Design the top covering of the tailplane for a small unmanned aeroplane. Take the leading edge as the datum.

- Section: symmetrical, NACA four-digit form, chord 362 mm, 23 mm high each side of the middle plane. It is the same over the whole span of 1,096 mm.
- A matching lower covering meets it at the middle plane along the leading edge. Behind this joint a strip 0.8 mm thick is bonded inside both coverings, back to 10.9 mm aft, between the end pieces.
- Inside, it is bonded to ribs 100 and 320 mm each side of the centre, to end pieces that reach 10 mm in from both ends, and to a spanwise web 260.5 to 263.5 mm aft. The spar, a carbon tube 20 mm across with a 1 mm wall, runs through the ribs into the end pieces, 95 mm aft on the middle plane, clear of the covering. The end pieces are bolted to the fins.
- The elevator turns 25 degrees each way about a line 280 mm aft. Its nose has a 12 mm radius, and the gap over it should be small but never close.
- Air load: about 300 N over the tailplane, up or down.
- Outdoors, in sun and rain. 40 a year.

This is a long, shallow half shell with no undercut, which suits vacuum forming: one simple tool and minutes a piece. At 40 a year a laminate would spend far longer in its mould. I use 0.8 mm polycarbonate, tough enough for knocks in handling, and paint it against the sun. A hollow tool makes the outer face the accurate one.

Held at its ends, the tailplane is bent by 300 x 1.096 / 8 = 41 N m. The spar can take all of that at about 150 MPa, which a wrapped carbon tube bears. The thin skin will wrinkle between the ribs before the full load, but the tailplane does not depend on it for bending.

After forming, the router trims the rim 0.09 mm short of the middle plane, half the bond line to the lower covering. The ends stay square at 1,096 mm.

The rear edge is cut 273 mm aft. That carries the skin about 10 mm past the web and over the elevator's round nose, with a gap of about 1.3 mm. At 25 degrees the nose's arc still lies under the edge, so the gap does not close. There are no openings, so the top sheds rain.

The model, in CadQuery:

```python
"""Tailplane upper skin. x runs along the span from its centre, y aft and z up from the middle plane; the leading edge lies at y = 1410."""

import math
import cadquery as cq

SEAM = 0.09  # half the bond line between two skins
EDGE = 0.5  # half the thickness of a trailing edge
TAIL_SKIN = 0.8
FLAP_CHORD = 82
LIP_Y = -7
TAILPLANE, TAIL_X = (1410, 1772, 23), 548


def last_where(holds, low, high):
    """The greatest value between low and high for which holds() is true."""
    for _ in range(36):
        low, high = ((low + high) / 2, high) if holds((low + high) / 2) else (low, (low + high) / 2)
    return low


CHORD_STEPS = [(k / 14) ** 2 for k in range(15)]


def naca(u):
    """The NACA four-digit thickness at the share u of the chord, 1 at its greatest."""
    return 10 * (0.2969 * math.sqrt(u) - 0.126 * u - 0.3516 * u ** 2 + 0.2843 * u ** 3 - 0.1036 * u ** 4)


def foil(le, te, depth, inset=0.0):
    """Points (y, z) on one side of an aerofoil, inset under its surface, from the nose to the trailing edge or to the chord plane."""
    def point(u):
        run, rise = (te - le) * 1e-7, EDGE * 1e-7 + depth * (naca(u + 1e-7) - naca(u))
        slant = math.hypot(run, rise)
        return le + (te - le) * u + inset * rise / slant, EDGE * u + depth * naca(u) - inset * run / slant
    last = last_where(lambda u: point(u)[1] > 0, 0.001, 1) if inset else 1
    return [(le + inset, 0)] + [point(last * u) for u in CHORD_STEPS[1:]]


TAIL_LIP_Y = TAILPLANE[1] - FLAP_CHORD + LIP_Y

le, te, depth = TAILPLANE
outside = foil(le, te, depth)
inside = foil(le, te, depth, TAIL_SKIN)[::-1]
knots = list(range(len(CHORD_STEPS)))

shell = (
    cq.Workplane("YZ")
    .spline(outside, parameters=knots)
    .lineTo(te, 0)
    .lineTo(*inside[0])
    .spline(inside, parameters=knots)
    .close()
    .extrude(TAIL_X, both=True)
)

# The skin ends at the flap lip and half a bond line above the middle plane
keep = (
    cq.Workplane("XY", origin=(0, le - 1, SEAM))
    .box(2 * TAIL_X + 2, TAIL_LIP_Y - le + 1, depth + 1, centered=(True, False, False))
)

result = shell.intersect(keep)
```
